An electric motor is bolted to a compressor's air end at one end. This support carries the other end on two rubber mounts.

Datum: midway between the mounts, level with their tops.

- Mounts: 40 mm in diameter, centred 146 mm to each side, each with an M8 stud that stands up 23 mm.
- Motor feet: their soles are 191 mm up, with holes for M10 bolts 108 mm to each side. The bolts come from above and need nuts below.
- Load: about 75 kg (estimate), shared by both feet. The motor's torque is taken by the air end.
- All four nuts must be reachable with a spanner.
- It stands in a closed cabinet with warm air and traces of dust and oil.

The yearly need is 1,500.

Feet and mounts lie 38 mm apart sideways, so the support has to step outward on its way down. I bend it from one strip of S355MC, 40 × 6 mm, as a bridge with its feet turned out. It needs no weld to carry the load, and this steel takes the tight bends, 6 mm inside.

- **Legs.** Their outer faces are 260 mm apart, between the two rows of bolts. The motor's nuts sit inside the legs and the mounts' nuts outside, so a spanner reaches all four.
- **Strength.** Each side carries about 370 N. At the motor's bolt hole 29 mm of the width remains: 370 × 38 / (29 × 6² / 6) = 81 MPa, against a yield of 355.
- **Holes.** 11 mm for the motor and 9 mm for the mounts. They begin about 5 mm from the bends, which would pull them out of round, so they are drilled after bending.

The part in build123d (millimetres):

```python
"""Pedestal."""

import math
from build123d import *

X, Y, Z = Vector(1, 0, 0), Vector(0, 1, 0), Vector(0, 0, 1)
ORIGIN = Vector(0, 0, 0)
CUT = Mode.SUBTRACT
DRILLED = "drilled"
SEAT = "bored H7, with a lead-in"
SPOT_FACE, LEAD_IN = 4, 0.7  # most metal over a spot face; chamfer of a seat
CLEARANCE = {4: 4.5, 5: 5.5, 6: 6.6, 8: 9, 10: 11}
SHEET = 1.5
DECK = 120
MOUNT_H = 30
FOOT_W = 40
DRIVE = Vector(790, 426, 473)
MOTOR_H = 132
MOTOR_FEET = 216
PEDESTAL_SPAN = 260
PEDESTAL_MOUNT = 146
PEDESTAL_TOE = 163
PEDESTAL_T = 6


def along(at, way, x_way=None):
    """The place at a point, with z along a way."""
    way = Vector(way)
    return Plane(Vector(at), x_dir=x_way or (Y if abs(way.X) > 0.9 else X), z_dir=way).location


def across(axis, at):
    """The sketch plane square to an axis: y, z for "x"; x, z for "y"; x, y for "z"."""
    return {"x": Plane.YZ.offset(at), "y": Plane.XZ.offset(-at), "z": Plane.XY.offset(at)}[axis]


def pull(sketch, axis, start, end, mode=Mode.ADD, taper=0):
    """Extrudes a flat sketch along an axis."""
    way = {"x": X, "y": Y, "z": Z}[axis] * math.copysign(1, end - start)
    extrude(across(axis, start) * sketch, abs(end - start), dir=way, taper=taper, mode=mode)


def outline(points, r=0):
    with BuildSketch() as shape:
        with BuildLine():
            Polyline(*points, close=True)
        make_face()
        if r:
            fillet(shape.vertices(), r)
    return shape.sketch


def turned(profile, at=ORIGIN, way=Z, mode=Mode.ADD):
    """Revolves a closed profile of (radius, height) points, or a sketch of it."""
    shape = profile if isinstance(profile, Sketch) else outline(profile)
    revolve(along(at, way) * (Plane.XZ * shape), Axis(Vector(at), Vector(way)), mode=mode)


def at_z(z, places):
    return [Vector(x, y, z) for x, y in places]


def lead_in(d):
    return min(LEAD_IN, d / 20)


def sink(holes):
    """Cuts a table of holes. A row gives places, the way into the metal, and steps of diameter, depth and kind; a step with no kind has a flat floor."""
    for places, way, *steps in holes:
        points = [(0, -SPOT_FACE if steps[0][1] == 0 else 0)]
        for d, depth, *kind in steps:
            top, mouth = points[-1][1], lead_in(d)
            points += [(d / 2 + mouth, top), (d / 2, top + mouth)] if SEAT in kind else [(d / 2, top)]
            points.append((d / 2, depth))
        for at in places:
            turned([*points, (0, depth + 0.3 * d * (DRILLED in kind))], at, way, CUT)


def fold_section(path, t):
    """The section of a folded sheet: the metal lies left of the path, and each bend has an inside radius of t."""
    points = [Vector(*p) for p in path]
    ways = [(b - a).normalized() for a, b in zip(points, points[1:])]
    lefts = [Vector(-w.Y, w.X) for w in ways]
    mitres = [lefts[0], *((a + b) / (1 + a.dot(b)) for a, b in zip(lefts, lefts[1:])), lefts[-1]]
    others = [p + m * t for p, m in zip(points, mitres)]
    with BuildSketch() as shape:
        add(outline(points + others[::-1]))
        for k in range(1, len(points) - 1):
            outer, inner = (points[k], others[k]) if ways[k - 1].cross(ways[k]).Z > 0 else (others[k], points[k])
            fillet(shape.vertices().sort_by_distance(inner)[0], t)
            fillet(shape.vertices().sort_by_distance(outer)[0], 2 * t)
    return shape.sketch


def fold(path, axis, start, end, t=SHEET):
    pull(fold_section(path, t), axis, start, end)


PEDESTAL_H = DRIVE.Z - MOTOR_H - DECK - MOUNT_H
PEDESTAL_HOLES = [(at_z(z, [(0, -y), (0, y)]), -Z, (CLEARANCE[bolt], PEDESTAL_T, DRILLED)) for z, y, bolt in ((PEDESTAL_H, MOTOR_FEET / 2, 10), (PEDESTAL_T, PEDESTAL_MOUNT, 8))]

half, top, t = PEDESTAL_SPAN / 2, PEDESTAL_H, PEDESTAL_T
with BuildPart() as pedestal:
    fold([(PEDESTAL_TOE, t), (half, t), (half, top), (-half, top), (-half, t), (-PEDESTAL_TOE, t)], "x", -FOOT_W / 2, FOOT_W / 2, t)
    sink(PEDESTAL_HOLES)

result = pedestal.part
```
